Four free-running wheels carry a pool cleaner; 60,000 are needed a year. Design the body of the wheel, between its bushes and its tyre.

Positions along the axle start at the tyre's inner face, positive outward.

- Axle: 8 mm, fixed. Two flanged bushes, 12 outside and 8 long, press in from the ends. Their 1.5 mm flanges must end at −6.7 and 29.5, where clips on the axle keep the wheel in place.
- Tyre: rubber, 36 wide, bore 124 to 124.6 unstretched. Its inner face has a rebate 129 across and 2.8 deep. It must not creep sideways off the wheel.
- Cover: a 123 mm disc that seats at 36. Its four hooks, 12 wide at radii 46 to 49, catch behind a surface at 22, with barbs toward the axle.
- Load: 150 N on one wheel when the full machine is set down.
- Always wet, with chlorine and sand.

Polypropylene takes up almost no water, so the bush seats keep their size, and it is cheap at 60,000 a year. The wheel is injection-moulded.

The tyre sits on a seat of about 125 to 126 mm, which stretches it by 1%. A flange of 130 mm in its rebate and one of 128 mm outside stop it from creeping. The seat between them is an undercut, so two slides form it.

A 2.5 mm web at 22 to 24.5 joins hub and rim, with four 13 mm windows for the cover's hooks. Eight ribs stiffen it on the inner side, set between the windows.

The hub runs from −5.2 to 28. The tyre's middle, at 18, lies between the bushes, so the load doesn't overhang. The outer bush takes about 114 N, or 114 ÷ (8 × 8) = 1.8 MPa. The seats are 0.09 mm under the bushes' size, which is within moulding scatter; the axle's clips hold a loose bush in place.

The model, in FreeCAD:

```python
"""Wheel."""

import FreeCAD as App
import Part
from FreeCAD import Vector
from math import sqrt

TYRE_W = 36
RIM_R = 64
HUB, WEB = (-5.2, 28), (22, 24.5)
FLANGE_R, FLANGE_Z = 65, (2.5, 2.8)  # the rim's inner flange, in a rebate of the tyre, keeps the tyre off the cleaner's side
SLOT_R = 43.5
BUSH_D = 12
BUSH_L = 8

AXIS = Vector(0, 0, 1)


def rect(u0, u1, v0, v1, z):
    """A closed rectangular wire at height z."""
    return Part.makePolygon([Vector(u0, v0, z), Vector(u1, v0, z), Vector(u1, v1, z), Vector(u0, v1, z), Vector(u0, v0, z)])


def section(points):
    """The edges through the points (r, z) of a half section."""
    return Part.makePolygon([Vector(r, 0, z) for r, z in points]).Edges


def make_wheel():
    inner, outer = HUB
    bore = BUSH_D / 2 - 0.045
    top, radius = 38.5, 0.8

    outside = section([
        (bore, inner), (8.2, inner), (8.6, WEB[0]), (60.1, WEB[0]), (60.5, 0.5), (FLANGE_R, 0.5), (FLANGE_R, FLANGE_Z[0]), (62.6, FLANGE_Z[1]),
        (63, TYRE_W), (RIM_R, TYRE_W), (RIM_R, top - radius)])
    rounding = Part.Arc(
        Vector(RIM_R, 0, top - radius),
        Vector(RIM_R - radius + radius / sqrt(2), 0, top - radius + radius / sqrt(2)),
        Vector(RIM_R - radius, 0, top)).toShape()
    inside = section([
        (RIM_R - radius, top), (61.7, top),
        (61.7, TYRE_W), (60.6, TYRE_W), (60.4, WEB[1]), (8.4, WEB[1]), (8.3, outer), (bore, outer), (bore, outer - BUSH_L), (5, outer - BUSH_L),
        (5.3, inner + BUSH_L), (bore, inner + BUSH_L), (bore, inner)])
    profile = Part.Face(Part.Wire(outside + [rounding] + inside))
    wheel = profile.revolve(Vector(0, 0, 0), AXIS, 360)

    # the ribs widen by the draft towards the web
    draft = 0.2
    rib = Part.makeLoft([
        rect(7.5, 61, -0.55, 0.55, 6),
        rect(7.5 - draft, 61 + draft, -0.55 - draft, 0.55 + draft, WEB[0] + 1)], True, True)
    ribs = [rib.rotated(Vector(0, 0, 0), AXIS, 22.5 + 45 * k) for k in range(8)]
    wheel = wheel.multiFuse(ribs).removeSplitter()

    window = Part.makeBox(3.6, 13, WEB[1] - WEB[0] + 2, Vector(SLOT_R + 3.4, -6.5, WEB[0] - 1))  # for the cover's hooks
    windows = [window.rotated(Vector(0, 0, 0), AXIS, 90 * k) for k in range(4)]
    return wheel.cut(windows).removeSplitter()


result = make_wheel()
Part.show(result)
```
